Four brackets on a carrier robot's side walls each hold an upright post, and the 500 kg load stands on those posts. Datum: the midpoint between the bracket's two wall screws, on the wall pad's face.

- Pad: 70 mm long, 30 mm high, with M8 threads at ±22 mm along it.
- Post: 30 mm hexagon with an M12 stud 22 mm long, pointing down. Its axis is 14 mm out from the pad, and its shoulder sits 36 mm above the datum.
- Load on each: up to 1,700 N down, with 370 N sideways at 110 mm above the shoulder.
- A steel wall passes 19 mm below the datum.
- Posts are removed and refitted by hand; weather and mud.
- 400 a year.

The block tips about its lower edge, 15 mm below the wall screws, and the sideways force acts 161 mm above that edge. With the offset load it gives 370 x 0.161 + 1,700 x 0.014 = 83.4 N·m, which tries to peel the block off its pad. The screws hold it at 15 mm from the edge, so the two M8 share 5.6 kN. They carry that easily.

I mill it from S235 flat bar. Steel suits an M12 thread that is used again and again, and the stress asks for nothing stronger.

The foot matches the pad, 70 x 30 mm, and stays 4 mm above the wall below. From there the sides slope in to a top that is 28 mm wide between its rounded corners and carries nearly all of the 30 mm hexagon. A depth of 30 mm leaves 8 mm of steel behind the M12 thread and 10 in front. The thread is 24 mm deep, so the stud can't bottom in a clean hole. But a blind hole would open upward, and with the post off it would fill with water and mud, which can keep the stud from seating. So the 10.2 mm tapping drill goes right through to the underside, 51 mm in all: the hole drains, and the stud can push the mud out.

Counterbores sink the M8 heads and leave a 12 mm grip. Tumbling breaks the edges before powder coating.

The part in CadQuery (millimetres):

```python
"""Payload block, lying on its back: the origin is the datum, y points up and z out from the pad."""

import cadquery as cq

PITCH = {3: 0.5, 4: 0.7, 5: 0.8, 6: 1, 8: 1.25, 10: 1.5, 12: 1.75, 16: 2}
CLEAR = {3: 3.4, 4: 4.5, 5: 5.5, 6: 6.6, 8: 9, 10: 11, 12: 13.5, 16: 17.5}
U_SIDE = 211
BOX_PAD_L = 70
BOX_PAD_H = 30
BOX_PAD_HOLES = [(-22, 0), (22, 0)]
U_PAYLOAD, BLOCK_TOP, BLOCK_T, BLOCK_GRIP, BLOCK_SINK_D, PAYLOAD_THREAD_L = 225, 36, 30, 12, 15, 24
PAYLOAD_SEAT = (0, BLOCK_TOP, U_PAYLOAD - U_SIDE)

PAYLOAD_BLOCK = [(-BOX_PAD_L / 2, -BOX_PAD_H / 2, 4), (BOX_PAD_L / 2, -BOX_PAD_H / 2, 4), (BOX_PAD_L / 2, 14, 6), (16, BLOCK_TOP, 4), (-16, BLOCK_TOP, 4), (-BOX_PAD_L / 2, 14, 6)]

block = cq.Workplane("XY").polyline([p[:2] for p in PAYLOAD_BLOCK]).close().extrude(BLOCK_T)
for x, y, radius in PAYLOAD_BLOCK:
    block = block.edges(cq.selectors.NearestToPointSelector((x, y, BLOCK_T / 2))).fillet(radius)

block = (
    block.faces(">Z").workplane(origin=(0, 0, BLOCK_T))
    .pushPoints(BOX_PAD_HOLES)
    .cboreHole(CLEAR[8], BLOCK_SINK_D, BLOCK_T - BLOCK_GRIP)
    .faces(">Y").workplane(origin=PAYLOAD_SEAT)
    .hole(12, PAYLOAD_THREAD_L)
    .faces(">Y").workplane(origin=PAYLOAD_SEAT)
    .hole(12 - PITCH[12])  # the tapping drill goes right through, to let water and mud out
)

result = block
```
